Job: a level shelf inside a cargo robot's welded steel frame, for the controller and the main power switching parts, about 2 kg in all. It should also tie the frame's two long walls together.

The walls are 4 mm steel with inner faces 156 mm apart. Datum is the front face of the cross wall that closes the space at the rear, on the centreline. All distances run forward from it.

- Controller: M4 screws at 143 and 365 mm, 55 mm each side.
- Two contactors: M4 at 110 mm, 10 and 62 mm each side.
- Resistor and relay: the same at 24 mm.
- Bus bar: M4 at 62 mm, 52 mm each side.

Each long wall has an opening for a motor from 116 to 270 mm, whose top edge is 18 mm below the shelf's upper face. Parts are fitted from above only; nobody can hold a nut underneath. Dry, indoors. 500 a year.

Everything is screwed down from above, so the shelf itself must hold the threads. In 4 mm S235 an M4 thread gets 4/0.7 = 5.7 turns, enough for these light parts without nuts. The same steel as the walls lets it be welded in, which makes it the tie between them.

It stays a flat laser-cut plate, 156 × 374 mm, and butts against the cross wall. The front edge lies 9 mm beyond the last screws. The fourteen screw holes are tapped in a jig.

Two tabs a side, 20 mm long, enter slots in the long walls and set the height. They are centred 56 and 281 mm from the datum, on either side of the motor openings. Above an opening only 14 mm of wall is left under the shelf, and a slot there would weaken the wall where it is narrowest.

The part in OpenSCAD (millimetres):

```openscad
// Controller shelf. The cross wall's front face, the brief's datum, lies at y = 76; forward is -y, and the shelf's upper face is at z = 170.

$fn = 96;

FRAME_T = 4;
TUNNEL = 78;
SHELF_Z = 170;
SHELF_FRONT = -298;
BATTERY_WALL_Y = 76;
CORE_Y = -178;
CORE_HALF_L = 102;
CORE = [0, CORE_Y];
CORE_HOLES = grid(pair(55), pair(CORE_HALF_L + 9));
CONTACTORS = grid([36, -36], [-34]);
BUS = [0, 14];
PRECHARGE = [36, 52];
RELAY = [-36, 52];
FOOT_HOLES = grid(pair(26), [0]);
LONG_FOOT_HOLES = grid(pair(52), [0]);
HOLE_D = 4;
TAB_L = 20;
TAB_OUT = FRAME_T - 0.5;
CONTROLLER_TABS = [-205, 20];  // y of each pair, left and right

function grid(xs, ys) = [for (x = xs, y = ys) [x, y]];
function pair(half) = [-half, half];
function on(frames, places) = [for (frame = frames, place = places) frame + place];

module discs(places, d) {
    for (place = places)
        translate(place) circle(d = d);
}

// Each strip runs across the shelf and stands out as a tab at both sides.
module tabs(ys, length = TAB_L) {
    for (y = ys)
        translate([0, y]) square([2 * (TUNNEL + TAB_OUT), length], center = true);
}

module shelf() {
    translate([0, 0, SHELF_Z - FRAME_T])
        linear_extrude(FRAME_T)
            difference() {
                union() {
                    translate([-TUNNEL, SHELF_FRONT])
                        square([2 * TUNNEL, BATTERY_WALL_Y - SHELF_FRONT]);
                    tabs(CONTROLLER_TABS);
                }
                discs(on([CORE], CORE_HOLES), HOLE_D);
                discs(on(concat(CONTACTORS, [PRECHARGE, RELAY]), FOOT_HOLES), HOLE_D);
                discs(on([BUS], LONG_FOOT_HOLES), HOLE_D);
            }
}

shelf();
```
